This gear drives the hollow shaft that rolls a robot's wrist. Datum: the gear's rear face, z = 0, on the shaft's axis.
- Mating pinion: module 2, 40 teeth, 20° spur, z = 0 to 16, centre distance 90 mm.
- Shaft: ground steel tube, Ø44.9 mm, from z = 0, with 90 mm free for the gear.
- Key in the shaft: 8 mm wide and 20 mm long, centred at z = 14, its top 24.9 mm from the axis.
- Torque up to 26 N·m, reversing; up to 2,260 rpm, in grease.
- A dealer's fitter must slide it on and off with hand tools, and it must not creep along the shaft.
- Yearly need: 200.

A centre distance of 90 mm with a 40-tooth pinion of module 2 asks for 50 teeth, so the wheel is 104 mm over the tips. The tooth force is 26 / 0.05 = 520 N, and bending is about 520 / (16 × 2 × 0.41) = 40 MPa. Strength is no issue. Wear at 2,260 rpm is, so I use 16MnCr5, hobbed and case hardened at the teeth, with the bore ground after hardening.

The teeth are as wide as the pinion's 16 mm. A hub of Ø66.9 carries on to z = 28, so the whole key lies inside the gear. The keyway reaches 25 mm from the axis, just clear of the key's top.

Spur teeth give no end thrust, so one M6 set screw in the hub, opposite the key, is enough to stop creep. It needs no puller, and nor does the bore. At Ø44.9 that would be the shaft's own size, with no play for sliding by hand, so it is ground to Ø44.92 to 44.94, which leaves 0.02 to 0.04 mm on the shaft. The model has the middle, Ø44.93.

The model, in CadQuery:

```python
"""Roll wheel."""

import math
import cadquery as cq

KEY_SIZE = (8, 5, 2.6)


def polar(r, angle):
    return r * math.cos(math.radians(angle)), r * math.sin(math.radians(angle))


def tooth_gap(module, teeth, width, backlash=0.15):
    """The gap between two involute teeth of 20 degrees, on +x."""
    pitch = module * teeth / 2
    base, root, tip = pitch * math.cos(math.radians(20)), pitch - 1.25 * module, pitch + module + 0.2

    def involute(r):
        a = math.acos(min(base / r, 1))
        return math.tan(a) - a

    def half_gap(r):
        return math.degrees((math.pi * module + 2 * backlash) / (4 * pitch) - involute(pitch) + involute(r))

    radii = [root + (tip - root) * (k / 4) ** 1.5 for k in range(5)]
    upper = [polar(r, half_gap(r)) for r in radii]
    lower = [polar(r, -half_gap(r)) for r in reversed(radii)]
    return (
        cq.Workplane("XY")
        .moveTo(*upper[0])
        .spline(upper[1:], includeCurrent=True)
        .lineTo(tip + 1, 0)
        .lineTo(*lower[0])
        .spline(lower[1:], includeCurrent=True)
        .close()
        .extrude(width)
    )


PAIR_MODULE = 2
WHEEL_TEETH = 50
PAIR_WIDTH = 16
PAIR_HUB = 12
SET_SCREW = 6
SHAFT = 45
TAIL_RELIEF = 0.1
ROLL_PLAY = 0.03                       # of the roll wheel's bore, the middle of 0.02 to 0.04, so that it slides on by hand
WHEEL_LENGTH = PAIR_WIDTH + PAIR_HUB
WHEEL_SET_Z = PAIR_WIDTH + PAIR_HUB / 2
EDGE = 0.5

tip_d = PAIR_MODULE * (WHEEL_TEETH + 2)
tail_d = SHAFT - TAIL_RELIEF
hub_d = tail_d + 22

# The blank
wheel = (
    cq.Workplane("XY")
    .circle(tip_d / 2)
    .extrude(PAIR_WIDTH)
    .edges("%CIRCLE")
    .chamfer(EDGE)
    .faces(">Z")
    .workplane()
    .circle(hub_d / 2)
    .extrude(PAIR_HUB)
    .faces(">Z")
    .edges()
    .chamfer(EDGE)
    .faces(">Z")
    .workplane()
    .hole(tail_d + ROLL_PLAY)
    .edges(cq.selectors.RadiusNthSelector(0))
    .chamfer(EDGE)
)

# Teeth, one of them on +x
gap = tooth_gap(PAIR_MODULE, WHEEL_TEETH, PAIR_WIDTH).val()
gaps = (
    cq.Workplane("XY")
    .polarArray(0, 180 / WHEEL_TEETH, 360, WHEEL_TEETH)
    .eachpoint(lambda loc: gap.moved(loc))
)
wheel = wheel.cut(gaps)

# A keyway through the bore, toward +x
width, height, sunk = KEY_SIZE
reach = SHAFT / 2 + height - sunk + 0.1
wheel = wheel.cut(cq.Workplane("XY").box(reach, width, WHEEL_LENGTH, centered=(False, True, False)))

# The set screw's hole, across from the key
set_screw_hole = (
    cq.Workplane("YZ", origin=(-hub_d / 2 - 1, 0, WHEEL_SET_Z))
    .circle(SET_SCREW / 2)
    .extrude(hub_d / 2 + 1)
)
wheel = wheel.cut(set_screw_hole)

result = wheel
```
